Between the contact carrier and the plug of an audio adapter, a strut must hold both apart, stop the plug from turning and insulate the solder joints inside it. Datum: the carrier's rear face, x = 0, on the axis; angles from the top.

- Carrier: two holes, 1.5 mm across, 8 deep, 5.7 off axis at ±135°.
- Contacts end at x 0, radius 5.3 to 5.6, at −90° and 180°; the one at 90° ends at x −1. All need backing.
- Plug: knurled end, 10.3 mm with crests 0.1 higher, from x 17.4 to a rim at 19.9, 12.3 across.
- Metal shell, turning around the strut as it is screwed shut: bore 13.8 mm at x 0.2, narrowing 1° a side.
- Wires coil inside to 9.2 mm across.
- No end play after closing, with a clamp of about 300 N.
- 200,000 a year.

PA6 insulates, lets the knurl bite and crushes without cracking. The strut is an injection-moulded tube, 13.6 mm outside and drafted 1°, so it keeps 0.1 mm from the turning shell. Its bore tapers from 10.3 mm at the knurl to 9.9 mm at the front, clear of the wires.

Two pegs, 1.3 mm across and 1.5 long, key it to the carrier. The front face backs two contacts, and a pad 1 mm long reaches the third.

The tube is 19.6 mm long, 0.3 mm short of the rim. Six ribs, 0.5 mm high, fill that gap and crush by 0.2 mm, which takes up tolerances. Their area is 6 × 0.8 × 1 = 4.8 mm²; at nylon's yield of about 60 MPa the clamp is some 300 N.

A lengthwise flat, 6.3 mm from the axis at the front, gives the gate's stub room under the shell. The wall there is still 0.95 mm at the knurl.

CAD program (FreeCAD, mm):

```python
"""Spacer. A strut between insert and plug. It backs the contacts, keeps the plug from turning, and keeps the joints off the shell."""

from math import radians, tan
import FreeCAD as App
import Part
from FreeCAD import Vector

DRAFT, FINE_DRAFT = 1, 0.6  # degrees
PLAY = 0.1
PIN_CIRCLE = 8.1
PIN_ANGLES = (90, -90, 180)  # contacts 1, 2 and 3, about X from the top
PIN_LEADS = (1, 0, 0)  # contact 1 stands forward, so that the ground makes first and breaks last
FRONT_L = 31.6
REAR_L = 20.9
REAR_BORE = 13.8
FLOOR_T = 6
RIM_D = 12.3
RIM_T = 1
KNURL_D = 10.3
KNURL_L = 2.5
INSERT_L = 25.6
PEG_D, PEG_L, PAD_W = 1.3, 1.5, 2.2
GATE_FLAT = REAR_BORE / 2 - 0.6  # from the axis; it leaves room for a gate's stub of 0.5
CRUSH_RIBS, CRUSH_W, CRUSH_H, CRUSH = 6, 1, 0.3, 0.2  # the ribs are drawn as moulded; closing the shells crushes them by CRUSH, at about 300 N
CORE_CIRCLE = 11.4
CORE_ANGLES = (135, -135)
TUBE_H = 3.1
COLLAR_X = FRONT_L + REAR_L
SPACER_L = COLLAR_X - FLOOR_T - RIM_T - CRUSH_H - INSERT_L
ORIGIN, X, Y = Vector(0, 0, 0), Vector(1, 0, 0), Vector(0, 1, 0)


def drafted(d, length, angle=DRAFT):
    """The radius that a diameter has reached after that length of draft."""
    return d / 2 + length * tan(radians(angle))


outer, seat_x = REAR_BORE - 2 * PLAY, SPACER_L + CRUSH_H - KNURL_L
spacer = Part.makeCone(outer / 2, drafted(outer, -SPACER_L), SPACER_L, ORIGIN, X)

# A flat keeps the gate's stub off the rear shell, which turns over it
flat = Part.makeBox(3 * SPACER_L, 2 * REAR_BORE, REAR_BORE, Vector(-1.5 * SPACER_L, -REAR_BORE, GATE_FLAT))
spacer = spacer.cut(flat.rotated(ORIGIN, Y, FINE_DRAFT))

# Pegs for the insert's two cored holes, and a pad that reaches contact 1
peg = Part.makeCone(drafted(PEG_D, -PEG_L), PEG_D / 2, PEG_L, Vector(-PEG_L, 0, CORE_CIRCLE / 2), X)
pegs = [peg.rotated(ORIGIN, X, angle) for angle in CORE_ANGLES]
pad = Part.makeBox(PIN_LEADS[0], PAD_W, (PIN_CIRCLE + TUBE_H) / 2, Vector(-PIN_LEADS[0], -PAD_W / 2, 0))
pad = pad.rotated(ORIGIN, X, PIN_ANGLES[0])

# Crush ribs against the plug's rim
rib_l = (RIM_D - KNURL_D) / 2 - 2 * PLAY
rib = Part.makeBox(
    CRUSH_H + CRUSH,
    rib_l,
    CRUSH_W,
    Vector(SPACER_L, (KNURL_D + RIM_D) / 4 + PLAY - rib_l / 2, -CRUSH_W / 2),
)
ribs = [rib.rotated(ORIGIN, X, i * 360 / CRUSH_RIBS) for i in range(CRUSH_RIBS)]
spacer = spacer.multiFuse(pegs + [pad] + ribs)

bore = Part.makeCone(
    drafted(KNURL_D, -PEG_L - seat_x, FINE_DRAFT),
    KNURL_D / 2,
    PEG_L + seat_x,
    Vector(-PEG_L, 0, 0),
    X,
).fuse(Part.makeCylinder(KNURL_D / 2, SPACER_L - seat_x, Vector(seat_x, 0, 0), X))
result = spacer.cut(bore)
Part.show(result)
```
